This part forms the roof, back and bottom of a −80 °C freezer chamber, between two flat side sheets 430 mm apart; 2,000 a year. Measured from the chamber's front edge and floor, the opening is 625 high and edged by a plastic frame that laps the outside by 17.5, the shell's back stands 541 behind, and a compressor bay starts 321.8 behind and reaches 149.6 up, with at least 78 of insulation wanted against both. Boxes of 133 × 133 × 52 stand three abreast, and three deep above the bay; a 24 mm vent tube comes in from the bay 38 left of centre and 97 up, a 10 mm probe tube passes the back 82.5 left and 614 up, 7.94 mm cooling tubes lie against the outside, and the inside is wiped with detergent and 70% ethanol.

The chamber should use all the depth above the compressor bay and still keep its insulation, so the bottom is stepped. The lower floor runs 239.9 back, which leaves 81 of foam before the bay, and the ledge is 230 up, which leaves 80 above it. Over the ledge the chamber is 459.9 deep, room for three boxes, which take 399.

One strip of 0.61 stainless 304, 430 wide, makes all five faces with four parallel bends. Seams are then needed only along its two long edges, where the side sheets are welded on, and none crosses the wiped faces. Laser and brake need no special tooling. The steel stands up to water, detergent and ethanol, and thin sheet passes cold readily from the tubes outside.

The faces are flat, so the tubes can lie against them. The front edges end square behind the plastic frame, since steel carried on to the shell would conduct heat inward. Holes of 24.2 and 10.2 fit the two tubes closely enough to seal.

The part in CadQuery (millimetres):

```python
"""Liner wrap. The chamber's front edge is at y = 53.11 and its floor at z = 103; y runs to the back, and x = 0 is the centre."""

import cadquery as cq

SKIN = 0.61
FRONT = 50
SEAM = 0.2
ROOM_X, ROOM_LOW, ROOM_TOP, ROOM_BACK, STEP_Y, STEP_Z = 215, 103, 728, 513, 293, 333
BREAKER_T = 2.5
LINER_Y = FRONT + SKIN + BREAKER_T
SLEEVE_D = 24
VENT_X = -38
VENT_Z = 200
PROBE_X = -82.5
PROBE_Z = 717
PROBE_TUBE = 10


def hole(d, point, reach=8):
    """A cutter along y, reaching both ways from the point."""
    return cq.Workplane("XZ", origin=point).circle(d / 2).extrude(reach, both=True)


def chamber_outline(grow=0):
    """The liner from the side, (y, z), with its step over the compressor bay."""
    return [(LINER_Y, ROOM_TOP + grow), (ROOM_BACK + grow, ROOM_TOP + grow), (ROOM_BACK + grow, STEP_Z - grow),
            (STEP_Y + grow, STEP_Z - grow), (STEP_Y + grow, ROOM_LOW - grow), (LINER_Y, ROOM_LOW - grow)]


def chamber(grow, bend, step_bend):
    """The solid chamber, its corners rounded by bend and the inward corner of the step by step_bend."""
    outline = chamber_outline(grow)
    body = cq.Workplane("YZ", origin=(-ROOM_X, 0, 0)).polyline(outline).close().extrude(2 * ROOM_X)
    for (y, z), radius in zip(outline[1:-1], (bend, bend, step_bend, bend)):
        body = body.edges(cq.selectors.NearestToPointSelector((0, y, z))).fillet(radius)
    return body


# Sheet bent with an inside radius of its own thickness
wrap = (
    chamber(SKIN, 2 * SKIN, SKIN)
    .cut(chamber(0, SKIN, 2 * SKIN))
    .cut(hole(SLEEVE_D + SEAM, (VENT_X, STEP_Y, VENT_Z)))
    .cut(hole(PROBE_TUBE + SEAM, (PROBE_X, ROOM_BACK, PROBE_Z)))
)

result = wrap
```
